- The floor of a bench chiller; everything stands on it. 3,000 a year.
- Datum: centre of its underside, x to the right, y to the rear, z up.
- It fits between a front frame at y = -194.3 and a rear panel at y = +194.3. Each is fixed by M4 screws at x = ±70, z = 12. Side panels leave 233 mm of width.
- Four feet with M6 studs: x = ±94, y = ±158.5.
- Compressor, 9.5 kg, on four M6 bolts: x = ±82.5, y = -15.3 and 86.3.
- Panel catches, 11 mm across, reach 7 mm in through the front frame at x = ±93, z = 14.
- A fan lead is tied along the right edge at y = -46.5, 35.5 and 117.5, and on the floor at (45, 143.5).
- Earth stud, 4 mm hole: (10, 171.5).
- The full machine weighs about 34 kg. Dry room, 5 to 40 °C.

The base has to join two upright sheets, four feet and a compressor, so a shallow folded pan does the work. It is 1.5 mm galvanised steel, laser-cut and folded, 226 mm wide and 388.6 mm long to meet both uprights.

The rims are 20 mm high. An M4 clinch nut about 8 mm across, centred at 12 mm, then sits clear of the bend with 4 mm of sheet above it. The nuts for feet, compressor and uprights are clinched, so no one holds a spanner on them.

Front and rear rims are only 164 mm wide. They end at x = ±82, and the catches begin at 87.5. The corners stay open and need no weld.

Slots of 7 x 3 mm leave 4 mm bars for the cable ties. Long cut edges are broken 0.25 mm, because hands and leads pass over them.

CAD program (CadQuery, mm):

```python
"""Base."""

import cadquery as cq

PANEL_T, FRAME_T, PLATE_T = 1.0, 1.2, 1.5  # sheet gauges; the inside bend radius is one thickness
EDGE_BREAK = 0.25  # on the cut edges of sheets that are too large to tumble
M4_CLINCH = 5.4
M6_CLINCH = 8.7
DEPTH = 393
FOOT_X = 94
FOOT_INSET = 38
FRAME_W = 226
BASE_TAB_W = 164
BASE_RIM, TIE_SLOT, TIE_BAR, TIE_Y, FLOOR_TIE = 20, (7, 3), 4, (150, 232, 314), (45, 340)
COMPRESSOR_Y = 232
COMPRESSOR_FEET = (165, 101.6)
SIDES = (-1, 1)

FEET = [(s * FOOT_X, y - DEPTH / 2) for s in SIDES for y in (FOOT_INSET, DEPTH - FOOT_INSET)]
EARTH = (10, 368 - DEPTH / 2)
FRAME_SCREWS = [(s * 70, 12) for s in SIDES]


def folded(plane, axis, reach, rim, t, width):
    """A strip of sheet, centred on the plane, with both ends bent up and its cut edges broken."""
    return (
        cq.Workplane(plane)
        .workplane(offset=-width / 2)
        .polyline([
            (-reach, rim), (-reach, 0), (reach, 0), (reach, rim),
            (reach - t, rim), (reach - t, t), (t - reach, t), (t - reach, rim),
        ])
        .close()
        .extrude(width)
        .edges(f"|{axis}").edges(">>Z[1]").fillet(t)
        .edges(f"|{axis}").edges("<Z").fillet(2 * t)
        .faces(f"<{axis} or >{axis} or >Z")
        .edges()
        .filter(lambda e: e.Length() > 4 * t)
        .chamfer(EDGE_BREAK)
    )


x, y, h = FRAME_W / 2, DEPTH / 2 - PANEL_T - FRAME_T, BASE_RIM
base = folded("XZ", "Y", x, h, PLATE_T, 2 * y - 4 * PLATE_T).union(
    folded("YZ", "X", y, h, PLATE_T, BASE_TAB_W)
)

# for the fan lead's ties
side_ties = (
    cq.Workplane("YZ")
    .pushPoints([(tie - DEPTH / 2, h - TIE_BAR - TIE_SLOT[1] / 2) for tie in TIE_Y])
    .slot2D(*TIE_SLOT)
    .extrude(x)
)
floor_ties = (
    cq.Workplane("XY", origin=(FLOOR_TIE[0], FLOOR_TIE[1] - DEPTH / 2, 0))
    .rarray(1, TIE_BAR + TIE_SLOT[1], 1, 2)
    .slot2D(*TIE_SLOT)
    .extrude(PLATE_T)
)
base = base.cut(side_ties).cut(floor_ties)

feet = cq.Workplane("XY").pushPoints(FEET).circle(M6_CLINCH / 2).extrude(6, both=True)
mounts = (
    cq.Workplane("XY", origin=(0, COMPRESSOR_Y - DEPTH / 2, 0))
    .rarray(*COMPRESSOR_FEET, 2, 2)
    .circle(M6_CLINCH / 2)
    .extrude(6, both=True)
)
frame_screws = cq.Workplane("XZ").pushPoints(FRAME_SCREWS).circle(M4_CLINCH / 2).extrude(DEPTH / 2, both=True)
earth = cq.Workplane("XY").pushPoints([EARTH]).circle(4 / 2).extrude(6, both=True)

result = base.cut(feet).cut(mounts).cut(frame_screws).cut(earth)
```
